Elbow and wrist of a robot arm each turn on one of these output shafts. The middle of the worm wheel is the datum. The wheel is 20 wide, bored 40, with two keyways 12 wide, and drives with 110 N m, 200 at peak. Two 40 × 62 × 12 bearings lie at -43 to -31 and -25 to -13; a 3 mm washer separates the second from the wheel. A circlip holds the wheel at +10. An encoder ring, 36 bore and 6 wide, starts at +15. The next arm link bolts to the face at -51 with six M5 on a 52 circle. A slip ring 24.8 across and 57 long must sit inside from -49.5, with its leads leaving past the link. The arm's weight counts. 120 a year.

The slip ring asks for a bore of 25 inside a 40 mm seat, so the key seats decide the material. Two seats 5 deep leave a ring of 30 over 25. At 200 N m it sees 73 MPa in shear. 7075 bears about four times that and keeps the arm light.

I turn it in one piece, 72 long. A flange 64 across and 7 thick takes the six M5 threads, and a step of 46 behind it stops the first bearing's inner ring. Two opposed keys share the torque, which halves the pressure on each seat.

At the flange the bore narrows to 22 for the last 1.5. The slip ring stands on that ledge, and its leads pass through. The other end steps down to 35.96 for the encoder ring.

The part in OpenSCAD (millimetres):

```openscad
// Joint shaft.

$fn = 192;

RING_W = 6;
DRUM_BACK = -43;
WORM_WHEEL_W = 20;
WHEEL_KEYS = [0, 180];
FLANGE_Z = -51;
FLANGE_PCD = 52;
RING_Z = 15;
// a capsule's seat, and the ledge that it stands on
CAPSULE_BORE = 25;
LEDGE_BORE = 22;
LEDGE_T = 1.5;
SLIP = 0.04;  // taken off a shaft or spigot that slides into its bore
eps = 0.01;

function toward(p, q, distance) = p + distance * (q - p) / norm(q - p);

// Half the section of a turned piece, from corners [diameter, z] or [diameter, z, chamfer].
module half_section(corners) {
    n = len(corners);
    points = [for (c = corners) [c[0] / 2, c[1]]];
    polygon([
        for (k = [0 : n - 1])
            each len(corners[k]) > 2
                ? [for (m = [k + n - 1, k + 1]) toward(points[k], points[m % n], corners[k][2])]
                : [points[k]]
    ]);
}

module bolt_circle(pcd, count, z, start = 0) {
    for (k = [0 : count - 1])
        rotate([0, 0, start + 360 * k / count])
            translate([pcd / 2, 0, z])
                children();
}

// DIN 6885 seat on the +x side of a shaft along z, or turned from there.
// It has the corners of a smaller cutter for a square-ended key.
module key_seat(shaft_d, z, length, width, depth, corner, angle = 0) {
    rotate([0, 0, angle])
        translate([shaft_d / 2 - depth, 0, z])
            rotate([90, 0, 90])
                linear_extrude(depth + 1)
                    offset(r = corner)
                        square([width - 2 * corner, length], center = true);
}

function circlip_groove(d, groove, low, high) =
    [[d, low], [groove, low], [groove, high], [d, high]];

KEY_CORNER = 3.1;

// The end of an output shaft: the worm wheel's seat, its circlip groove, and the encoder ring's seat.
function wheel_seat(bore) =
    let (seat = 40 - SLIP, ring_seat = 36 - SLIP)
    [
        [40, -13],
        [seat, -12.5],
        each circlip_groove(seat, 37.5, WORM_WHEEL_W / 2, WORM_WHEEL_W / 2 + 1.85),
        [seat, RING_Z],
        [ring_seat, RING_Z],
        [ring_seat, RING_Z + RING_W, 0.5],
        [bore, RING_Z + RING_W, 1]
    ];

module wheel_key_seats() {
    for (angle = WHEEL_KEYS)
        key_seat(40, 0.2, WORM_WHEEL_W, 12, 5, KEY_CORNER, angle);
}

difference() {
    rotate_extrude()
        half_section([
            [LEDGE_BORE, FLANGE_Z, 0.5],
            [64, FLANGE_Z, 0.5],
            [64, DRUM_BACK - 1],
            [46, DRUM_BACK - 1],
            [46, DRUM_BACK],
            [40, DRUM_BACK],
            each wheel_seat(CAPSULE_BORE),
            [CAPSULE_BORE, FLANGE_Z + LEDGE_T],
            [LEDGE_BORE, FLANGE_Z + LEDGE_T]
        ]);
    wheel_key_seats();
    bolt_circle(FLANGE_PCD, 6, FLANGE_Z, start = 30)
        translate([0, 0, -eps])
            cylinder(d = 5, h = 7 + 2 * eps);
}
```
